Gas springs help to raise the camera of a sewer crawler, and each spring eye needs a pivot to swing on. The eye is 10 mm thick with an 8.1 mm bore, and pushes with 75 N. Its near face must stand 5 mm off a flat aluminium face, which has an M5 thread on the pivot's axis. An M5 countersunk screw comes from outside through a washer 18 mm across, which also keeps the eye on.

The eye turns by up to 68° at each lift, slowly, in sewage and grit, and must stay free when the screw is tight. With four pivots on each crawler, that makes 800 a year.

A tight screw must not pinch the eye, so the post carries the clamping force itself. It is a stepped sleeve, turned in one chucking from 303 bar, which stands up to sewage and cuts well.

The foot is 12 across and 5 long and sets the eye's distance from the face. The journal is 7.92 across, which leaves 0.18 of play in the 8.1 bore for grit. It is 10.3 long, so the 10 mm eye keeps 0.3 of side play under the washer.

A 5.2 bore passes the M5 screw and leaves a 1.36 wall. The load is small: 75 N at 5 mm from the step is 375 N mm, about 9 MPa on the hollow section. The journal's end is chamfered to lead the eye on.

The model, in CadQuery:

```python
"""Eye post."""

import cadquery as cq

FIT = 0.04  # taken off the journal's radius of 4
LUG_X = 44
GAS_EYE_X = (49, 59)
POST_PLAY = 0.3

EYE_LEN = GAS_EYE_X[1] + POST_PLAY - LUG_X
EYE_POST = [
    (2.6, 0),
    (6, 0),
    (6, GAS_EYE_X[0] - LUG_X),
    (4 - FIT, GAS_EYE_X[0] - LUG_X),
    (4 - FIT, EYE_LEN - 0.3),
    (3.7, EYE_LEN),
    (2.6, EYE_LEN),
]

result = cq.Workplane("XZ").polyline(EYE_POST).close().revolve(360, (0, 0, 0), (0, 1, 0))
```
